- A cloth strap on an exercise glove turns round the web between thumb and index finger. The thumb rubs the outside of that turn at every stroke. This part takes the wear.
- The strap is 24 mm wide and 2 mm thick, and turns 140° at 6 mm inside radius.
- Datum: where the turn begins on the back of the hand. The straight run behind it is free for 30 mm.
- Load: rubbing only; the strap carries the pull.
- It must bend with the strap and have no hard edge against the skin.
- 40,000 a year, for both hands.

The wear falls on the outside of a turn, so the guard is a patch that takes the shape of that turn with the strap. Its inside radius is 8 mm: the strap's 6 mm plus its 2 mm thickness. It lies on the strap without a pucker.

It covers 110° of the 140° turn and runs back 10 mm along the straight, where there is flat cloth for a seam. Laid flat, it is about 27 mm long. At 27 mm wide it is 3 mm wider than the strap, so it can also cover one edge.

Fabric of 1.5 mm is enough because it carries no pull, and it still bends with the strap: in the same cloth it adds nearly half of the strap's own small stiffness ((1.5/2)³ x 27/24 = 0.47). It is die-cut as a plain rectangle and sewn across both ends to the strap while that lies flat, with its far edge only 13.4 mm past the start of the turn (7 x 1.92). That leaves 3.4 mm of slack in the patch (16.8 - 13.4), which the turn takes up; sewn on without slack, it would pull the turn open. With no handed shape, the same patch fits left and right.

CAD program (CadQuery, mm):

```python
"""Web guard, as it lies on the strap. X = 0 is the free end of its straight run; the turn, the datum, begins at X = 10 and folds toward -Z.
The outer face of the straight run is on z = 0, and the strap lies against its underside at z = -1.5."""

import math
import cadquery as cq

CLOTH = 2
THIN = 1.5
STRAP_R = 6
GUARD_W, GUARD_L = 27, 10


def sin(degrees):
    return math.sin(math.radians(degrees))


def cos(degrees):
    return math.cos(math.radians(degrees))


def band(run, angle, r, t, width):
    """A folded cloth of even width, centred on Y."""
    outer = r + t

    def at(radius, a):
        return (run + radius * sin(a), -outer + radius * cos(a))

    return (
        cq.Workplane("XZ")
        .moveTo(0, 0)
        .lineTo(run, 0)
        .threePointArc(at(outer, angle / 2), at(outer, angle))
        .lineTo(*at(r, angle))
        .threePointArc(at(r, angle / 2), at(r, 0))
        .lineTo(0, -t)
        .close()
        .extrude(width / 2, both=True)
    )


result = band(GUARD_L, 110, STRAP_R + CLOTH, THIN, GUARD_W)
```
